Two M8 bolts clamp a guiding handle to the side of a hollow steel beam. Tightened on the bare tube, they would squash it and then work loose.

- The bolts pass straight through the beam, which is 40 mm wide in their direction and has 4 mm walls.
- The handle's plate lies flat on one side, a lock nut on the other; nothing may stand proud of either face.
- The beam's holes can be drilled to suit.
- Each bolt clamps with about 8 kN.
- The handle is taken off now and then, so whatever goes inside the beam must stay there.
- Operators lean on the handle all day.

Needed: 240 a year, two for each machine.

A tube inside the tube carries the clamping force from face to face, so the beam's walls are left alone. It is turned from S235 to 40 mm, the beam's width, and welded in at both ends, so it can't drop into the beam when the bolt comes out.

The bore is 9 mm, the normal clearance for M8. The outside is 13.9 mm, for a 14 mm hole drilled right through the beam. That leaves a 2.45 mm wall, or 88 mm², and 8 kN presses it with 91 MPa. At the very ends the chamfers reduce the area to 52 mm². Under the handle's plate the pressure so rises to about 150 MPa, still below yield. The lock nut's bearing face is only about 11.6 mm across, so it touches just 27 mm² and presses with about 295 MPa. That is over the yield of 235 MPa, but only at the surface, and handbooks allow about 490 MPa under a nut on S235.

The 0.5 mm chamfers help the sleeve into its holes and leave a small groove for the weld, which is then dressed flush for the handle's plate.

The part in CadQuery (millimetres):

```python
"""Spine sleeve."""

import cadquery as cq

BOOM_TUBE = (40, 60, 4)  # w, h, wall; corners are 2 x wall outside
CLEAR = {4: 4.5, 5: 5.5, 8: 9, 10: 11, 12: 13.5, 16: 17.5}  # clearance holes by thread
CRUSH_SLEEVE_D = 14  # welded through the tubes, where bolts would crush them

SPINE_SLEEVE = (CRUSH_SLEEVE_D - 0.1, CLEAR[8], BOOM_TUBE[0])
outer, bore, height = SPINE_SLEEVE
edge = 0.5

result = (
    cq.Workplane("XY")
    .circle(outer / 2)
    .circle(bore / 2)
    .extrude(height)
    .faces("<Z or >Z")
    .edges()
    .chamfer(edge)
)
```
